Between the forearm and the palm of a prosthetic hand sits a collar, over which a glove's cuff is gathered. Heights are from the forearm's foot. The forearm ends at 133 in an oval 63 × 54 mm, but only behind y = −5; its front is open. The palm rests on the collar at 147, where the outline should shrink to 59 × 51 mm. From the palm a tenon 47 × 26 mm, corner radius 7, passes down through the collar. From below, an oval plug 54.7 × 46.7 mm rises inside it to 144. These neighbours are all PLA. A servo plug 7.8 × 2.5 mm must pass at x = −2, y = −18.5. The tendons press the palm down with 630 N at stall. We make 30 a year.

The forearm supports only the rear half, so the collar has to be a closed ring that carries load round from the front. I print it in PLA like its neighbours, which suits the glue, with its deck on the bed and no support.

The outside follows the forearm's taper. Inside, an oval seat of 55 × 47 mm leaves 0.15 mm all round the plug for glue. The wall is then 3.5 to 4 mm at the forearm, and its rear half bears the 630 N at about 2 MPa on average.

A 3 mm deck closes the top. Its mortise is 47.3 × 26.3 mm, again with 0.15 mm for glue, and a 9 × 4 mm slot in front lets the servo plug through. Chamfers of 0.5 mm at the seat's mouth and round the mortise lead the other pieces in.

CAD program (build123d, mm):

```python
"""Wrist collar."""

import math
from bisect import bisect
from itertools import accumulate
from build123d import *

ARM = [(0, 42.5, 41), (15, 42.5, 41), (45, 41, 38.5), (70, 39.5, 36),
       (92, 38, 34), (112, 35.5, 31), (133, 31.5, 27), (147, 29.5, 25.5)]
ARM_FRONT, ARM_BACK = 2.1, 3  # fullness of the section: 2 is an ellipse
SHELL_TOP, WRIST = 133, 147
SEAT_A = 27.5
SEAT_B = 23.5
DECK = 3
TENON_W, TENON_D, TENON_R = 47, 26, 7
LEAD_SLOT_AT, LEAD_SLOT_W, LEAD_SLOT_D = (-2, -18.5), 9, 4  # passes a servo plug
GLUE_GAP = 0.15
LEAD_IN = 0.5


def outline(x0, x1, y0, y1, front, back, mid=0.0, count=32):
    """Points at even steps round a section that is widest at y = mid. front and back: 2 is an ellipse, 7 nearly square."""
    fine = []
    for k in range(241):
        c, s = math.cos(math.radians(1.5 * k)), math.sin(math.radians(1.5 * k))
        power = back if c > 0 else front
        size = (abs(c) ** power + abs(s) ** power) ** (-1 / power)
        fine.append(((x0 + x1) / 2 - (x1 - x0) / 2 * s * size, mid + (y1 - mid if c > 0 else mid - y0) * c * size))
    run = [0, *accumulate(math.dist(a, b) for a, b in zip(fine, fine[1:]))]
    points = []
    for k in range(count):
        s = run[-1] * k / count
        i = bisect(run, s) - 1
        points.append(mix(fine[i], fine[i + 1], (s - run[i]) / (run[i + 1] - run[i])))
    return points


def mix(a, b, t):
    return tuple(u + (v - u) * t for u, v in zip(a, b))


def row_at(rows, z):
    """The row at height z, on curves that pass through the given rows and never overshoot them."""
    rates = [[(v - u) / (b[0] - a[0]) for u, v in zip(a, b)] for a, b in zip(rows, rows[1:])]
    slopes = [rates[0], *([2 * p * q / (p + q) if p * q > 0 else 0 for p, q in zip(a, b)] for a, b in zip(rates, rates[1:])), rates[-1]]
    k = min(max(bisect([r[0] for r in rows], z) - 1, 0), len(rows) - 2)
    h = rows[k + 1][0] - rows[k][0]
    t = (z - rows[k][0]) / h
    weights = (1 + 2 * t) * (1 - t) ** 2, t * t * (3 - 2 * t), t * (1 - t) ** 2 * h, t * t * (t - 1) * h
    return [sum(w * v for w, v in zip(weights, column)) for column in zip(rows[k], rows[k + 1], slopes[k], slopes[k + 1])]


def steps(a, b, count):
    return [a + (b - a) * k / count for k in range(count + 1)]


def hoop(points):
    return Wire([Edge.make_spline([Vector(p) for p in points], periodic=True, parameters=list(range(len(points) + 1)))])


def hull(rings):
    """A smooth solid through rings of points."""
    return Solid.make_loft([hoop(ring) for ring in rings])


def oval(a, b, z=0.0, count=32):
    return [(x, y, z) for x, y in outline(-a, a, -b, b, ARM_FRONT, ARM_BACK, count=count)]


def arm_body(z0, z1, inset=0.0, count=12):
    return hull([oval(a - inset, b - inset, z) for z, a, b in (row_at(ARM, z) for z in steps(z0, z1, count))])


def seat_face(inset=0.0, z=0.0):
    return Face(hoop(oval(SEAT_A - inset, SEAT_B - inset, z)))


def seat_lead_in(toward):
    """The chamfer at the mouth of the oval plug's seat, where forearm and collar meet."""
    return [seat_face(LEAD_IN, SHELL_TOP - 2 * toward * LEAD_IN), seat_face(-2 * LEAD_IN, SHELL_TOP + toward * LEAD_IN)]


def tenon_sketch(play=0.0):
    with BuildSketch() as tenon:
        RectangleRounded(TENON_W + 2 * play, TENON_D + 2 * play, TENON_R + play)
    return tenon.sketch


def wrist_openings(z):
    """The mortise for the palm's tenon, and the slot for the thumb servo's lead."""
    with BuildSketch(Plane.XY.offset(z)) as openings:
        add(tenon_sketch(GLUE_GAP))
        with Locations(LEAD_SLOT_AT):
            RectangleRounded(LEAD_SLOT_W, LEAD_SLOT_D, 1)
    return openings.sketch


with BuildPart() as collar:
    add(arm_body(SHELL_TOP, WRIST, count=3))
    extrude(seat_face(z=SHELL_TOP), amount=WRIST - DECK - SHELL_TOP, dir=(0, 0, 1), mode=Mode.SUBTRACT)
    loft(seat_lead_in(-1), mode=Mode.SUBTRACT)
    extrude(wrist_openings(WRIST), amount=-DECK, mode=Mode.SUBTRACT)
    chamfer(collar.faces().sort_by(Axis.Z)[-1].inner_wires().sort_by(SortBy.LENGTH)[-1].edges(), LEAD_IN)

result = collar.part
```
